Four small lamps on a board must show through the side panel of a camera drive, flush with its outer face and closed against dust. Measured along the panel (y), up from the lamps' centre line, and inwards from the inner face of its 3 mm wall, there are three windows of 1.6 x 3.4 mm at y 21.6, at heights -4.9, 0 and 4.9, and one of 1.6 x 6.6 mm at y 28.5, height 0, all with round ends. The board lies 3.5 mm inside the wall and ends at y 31.5; a screw boss reaches to y 20.1. Make 2,000 a year, to be fitted by hand.

Four loose lenses of this size would be a nuisance to fit, so all four stand on one flange and go in with a single push. Clear polycarbonate carries the light and bonds to the panel.

At its root each peg is 0.1 mm smaller than its window all round, which leaves room for a film of adhesive. The pegs are 3 mm long and finish flush with the outside.

The flange is 10.1 x 16 mm. It starts just past the screw boss and ends short of the board's edge, and gives the bond most of its area. At 1.5 mm thick it leaves 2 mm to the board for the lamps. All pegs point one way from a flat back, so the mould opens straight. Straight pegs would drag in the steel, so each tapers by 1 degree a side toward its tip; that takes 0.05 mm off each side there and leaves 0.15 mm for the adhesive.

The price of one piece is that some light leaks through the flange from one lamp to the next.

CAD program (CadQuery, mm):

```python
"""Light guide. The wall's inner face is at x = -39.5, and inwards is +x; the lamps' centre line is at z = 22."""

import cadquery as cq

case_w = 85
room_x = 39.5
panel_z = 22
lamp_w, lamp_step = 1.6, 4.9
lamps = [(21.6, -lamp_step, 3.4), (21.6, 0, 3.4), (21.6, lamp_step, 3.4), (28.5, 0, 6.6)]  # place along, across, length
lamp_gap = 0.1
peg_draft = 0.052  # off each side at the tip: 1 degree over the peg's 3 mm
guide_y, guide_w, guide_t = (20.3, 30.4), 16, 1.5  # flange of the light guide


def lamp_outline(length, grow=0):
    return (
        cq.Sketch()
        .rect(lamp_w + 2 * grow, length + 2 * grow)
        .vertices()
        .fillet(lamp_w / 2 + grow - 0.001)
        .reset()
    )


result = (
    cq.Workplane("YZ", origin=(-room_x, sum(guide_y) / 2, panel_z))
    .rect(guide_y[1] - guide_y[0], guide_w)
    .extrude(guide_t)
    .edges("|X")
    .fillet(1.5)
)

for y, dz, length in lamps:
    tip = lamp_outline(length, -lamp_gap - peg_draft)
    root = lamp_outline(length, -lamp_gap).moved(cq.Location((0, 0, case_w / 2 - room_x)))
    peg = cq.Workplane("YZ", origin=(-case_w / 2, y, panel_z + dz)).placeSketch(tip, root).loft()
    result = result.union(peg)
```
